A 5 mm cable harness leaves a plug on a round circuit board, bends down through the board's middle and runs on through a robot joint that turns up to 360° each way. Twist and pull must end before the plug. Design the support that the harness is tied to.

The origin is the centre of the board's top, with the plug's mouth at x = −13.5 mm, facing +x. The plug is 17 mm wide, 18 mm long and 5.7 mm high. The outside of the harness's bend has a radius of 18 mm, centred at x = −13.5, z = −12.65 mm. Two posts with M2 threads end at z = 6 mm, at (0, 24.5) and (−21.2, −12.3) mm.

The cable tie is 2.5 mm wide. Allow for a stray pull of 10 N. The support goes on after the harness is plugged in. Three joints of each robot use it: 1,800 a year.

Two posts and one tie point need only a flat bracket with a bent tongue. I laser-cut it from 1 mm stainless 304, bend it once and tumble it, so that no edge cuts the cores.

Two arms, 6 mm wide, run from the posts over the plug, which they clear by 0.3 mm, and meet at x = −16.8 mm. From there the tongue reaches forward and bends down by 30° at x = −9.8 mm. At that slope it touches the harness's bend as a tangent, at x = −4.5, z = 2.9 mm. The tie thus pulls the harness flat against it without a kink.

The tongue is 5 mm wide. A waist of 3 mm, 2.8 mm long, keeps the tie from sliding off. A pull of 10 N square to the tongue, 6.1 mm from the bend, gives 61 / 0.83 = 73 MPa there, well under the sheet's yield.

CAD program (build123d, mm):

```python
"""Harness bridge 66. Spans the inner plug on two of the board's posts. The harness is tied to its tongue, so that the joint's twist ends here and not in the plug.
The solid's z = 0 is the underside of the flat sheet, 6 mm above the board's top; x and y are the board's."""

import math
from dataclasses import dataclass
from build123d import *

RATIO = 100
EFFICIENCY = 0.8
CLEARANCE = {2: 2.4, 2.5: 2.9, 3: 3.4, 4: 4.5, 5: 5.5, 6: 6.6, 8: 9}
BEND = 3.1  # a cable's radius at a corner, in diameters
PLUGS = {"Harness plug": (18, 17, 5.7), "Wrist harness plug": (17, 10, 8), "Lead plug": (18, 12, 5.2), "Brake plug": (10, 6, 5), "Gauge plug": (6, 10, 3), "Finger plug": (10, 9, 5.5)}


@dataclass(eq=False)
class Drive:
    """One size of joint drive. z = 0 is the face that it is bolted to; the output lies at -z, the motor at +z."""

    size: int
    gear_limit: float  # the gear's largest average torque, N m
    peak: float  # N m at the joint, set by the board's current limit
    gear: tuple  # circular spline: outside, width, pitch circle, spigot
    gear_screws: tuple  # circle, count, thread, length
    cup: tuple  # flexspline: length below the circular spline; boss diameter, thickness, bore
    cup_screws: tuple
    main_bearing: tuple  # bore, outside, width, rollers' circle
    body_d: float
    flange_d: float
    mount_screws: tuple
    output_d: float
    link_screws: tuple
    web: float  # wall of the driven link under its screws
    waist_wall: float  # the torque sensor's gauged tube
    motor: tuple  # outside, stack, end winding, stator bore, rotor bore, N m
    rotor_bearing: tuple  # number, bore, outside, width
    tube_d: float
    tube_bearing: tuple  # number, bore, outside, width
    inner_seal_d: float
    brake: tuple  # outside, length, bolt circle, N m
    encoder: tuple  # motor ring's seat and outside, output ring's outside
    board: tuple  # outside; radii to the end of the harness slot, and to the mouths of the inner and the outer harness plug
    plug: str
    harness_d: float  # the thickest section that passes through
    bridge: tuple  # of the harness bridge: its height over the board, and its tongue's slope
    lead_d: float  # the motor's three wires in their sleeve

    def __post_init__(self):
        self.rated = round(min(self.gear_limit, self.motor[5] * RATIO * EFFICIENCY))
        self.pilot_d = self.body_d + 1
        self.bearing_z = BEARING_FACE + self.main_bearing[2]
        self.clamp_z = self.bearing_z - round(0.3 * self.main_bearing[2])
        self.cup_z = self.bearing_z + CLAMP_T
        self.gear_z = self.cup_z + self.cup[0]
        self.nose_z = self.gear_z - SHAFT_NOSE
        self.shield_z = self.gear_z + self.gear[1]
        self.front_bearing_z = self.shield_z + SHIELD_RECESS + 1
        self.housing_z = self.shield_z + SHIELD_RIM
        self.stack_z = self.housing_z + SHIELD_SPIGOT + 1 + self.motor[2]
        self.wall_z = self.stack_z + self.motor[1] + self.motor[2] + 1
        self.brake_z = self.wall_z + HOUSING_END
        self.boss_z = self.wall_z + self.rotor_bearing[3] + SPRING_GAP + 1.2
        self.encoder_z = self.brake_z + self.brake[1]
        self.shaft_end = self.encoder_z + RING_SEAT
        self.tube_end = self.encoder_z + RING_TOP
        self.tube_bearing_z = self.encoder_z - self.tube_bearing[3]
        self.flat_z = self.encoder_z - DISC_HUB - DISC_FLOAT
        self.board_z = self.encoder_z + STANDOFF
        self.brake_seat = self.rotor_bearing[1] - 1
        self.journal = self.tube_bearing[1]
        self.tube_bore = self.journal - 2 * TUBE_WALL
        self.lead_r = min(self.motor[0] / 2 - 3.5, 29)
        self.gauge_turn = 180 - 180 / self.mount_screws[1]
        self.housing_screws = (self.body_d - 4.5, 6 if self.size > 17 else 3, 2.5, 8)
        self.brake_screws = (self.brake[2], 3, 2.5, 16)
        self.keeper_screws = (self.mount_screws[0], 2, 2.5, 6)
        self.retainer_screws = (self.rotor_bearing[2] + 6, 3, 2, 6)


CLAMP_T = 3
BEARING_FACE = -3
SHIELD_RECESS = 2.3
SHIELD_RIM = 7
SHIELD_SPIGOT = 1.5
HOUSING_END = 5
SPRING_GAP = 0.5
SHAFT_NOSE = 3.5
DISC_HUB = 7
TUBE_WALL = 1
DISC_FLOAT = 0.8
STANDOFF = 10
STANDOFF_TURN = 90
RING_SEAT = 3.5
RING_TOP = 7.5
BRACKET_T = 1
BRIDGE_W = 6
BRIDGE_KNEE = 7
TIE_TONGUE = (5, 3, 2.8, 1.5)
LARGE = Drive(25, 140, 157, gear=(85, 10, 63.5, 68), gear_screws=(75, 12, 4, 20), cup=(21.8, 40, 5, 20), cup_screws=(30, 8, 6, 20),
              main_bearing=(50, 80, 13, 64.3), body_d=85, flange_d=97.5, mount_screws=(92, 12, 3, 16), output_d=63, link_screws=(55, 12, 4, 16),
              web=8, waist_wall=1.2, motor=(70, 20, 5, 51, 40, 1.4), rotor_bearing=(6805, 25, 37, 7), tube_d=14, tube_bearing=(6701, 12, 18, 4), inner_seal_d=20,
              brake=(62, 16, 49, 2.2), encoder=(21, 35, 22), board=(66, 12, 13.5, 25), plug="Harness plug", harness_d=5, bridge=(6, 30), lead_d=3.5)


def circle_of(screws, z, start=0.0, facing=Location()):
    """The places of a ring of screws (circle, count, ...)."""
    return [Rot(0, 0, start + 360 * k / screws[1]) * Pos(screws[0] / 2, 0, z) * facing for k in range(screws[1])]


def tie_tongue(slope, reach):
    """A bracket's tongue, bent down by slope from the sheet that lies on z = 0 at -x. Its inner faces meet in the y axis, and its waist for the tie lies reach beyond."""
    width, waist, length, end = TIE_TONGUE
    with BuildPart() as tongue:
        with BuildSketch(Plane.XZ):
            with BuildLine():
                FilletPolyline((-BRIDGE_KNEE, 0), (0, 0), Vector(reach + length / 2 + end, 0).rotate(Axis.Z, -slope), radius=BRACKET_T)
                offset(amount=BRACKET_T, side=Side.LEFT)
            make_face()
        extrude(amount=width / 2, both=True)
        with Locations(Rot(0, slope, 0) * Pos(reach, 0, BRACKET_T / 2)), GridLocations(0, width, 1, 2):
            Box(length, width - waist, 2 * BRACKET_T, mode=Mode.SUBTRACT)
    return tongue.part


def harness_bend(j):
    """The outside of the harness's bend from the cable tube into the inner plug: the place of its centre, from the board's top, and its radius."""
    return Pos(-j.board[2], 0, PLUGS[j.plug][2] / 2 - BEND * j.harness_d), (BEND + 0.5) * j.harness_d


def bridge_tie(j):
    """Where the bridge's tongue touches that bend: z runs along the harness, and x into the tongue."""
    centre, radius = harness_bend(j)
    return centre * Rot(0, j.bridge[1] - 90, 0) * Pos(radius, 0)


def bridge_tongue(j):
    """The x of the bridge's bend, and the tongue's reach from there to the tie."""
    (height, slope), tie = j.bridge, bridge_tie(j).position
    reach = (height - tie.Z) / math.sin(math.radians(slope))
    return tie.X - reach * math.cos(math.radians(slope)), reach


j = LARGE

bend, reach = bridge_tongue(j)
knee, posts = Vector(bend - BRIDGE_KNEE, 0), [post.position for post in circle_of(j.brake_screws, 0, STANDOFF_TURN)[:2]]
with BuildPart() as bridge:
    with BuildSketch():
        for post in posts:
            SlotCenterPoint((knee + post) / 2, post, BRIDGE_W)
        with Locations(*posts):
            Circle(CLEARANCE[2] / 2, mode=Mode.SUBTRACT)
    extrude(amount=BRACKET_T)
    add(Pos(bend, 0) * tie_tongue(j.bridge[1], reach))

result = bridge.part
```
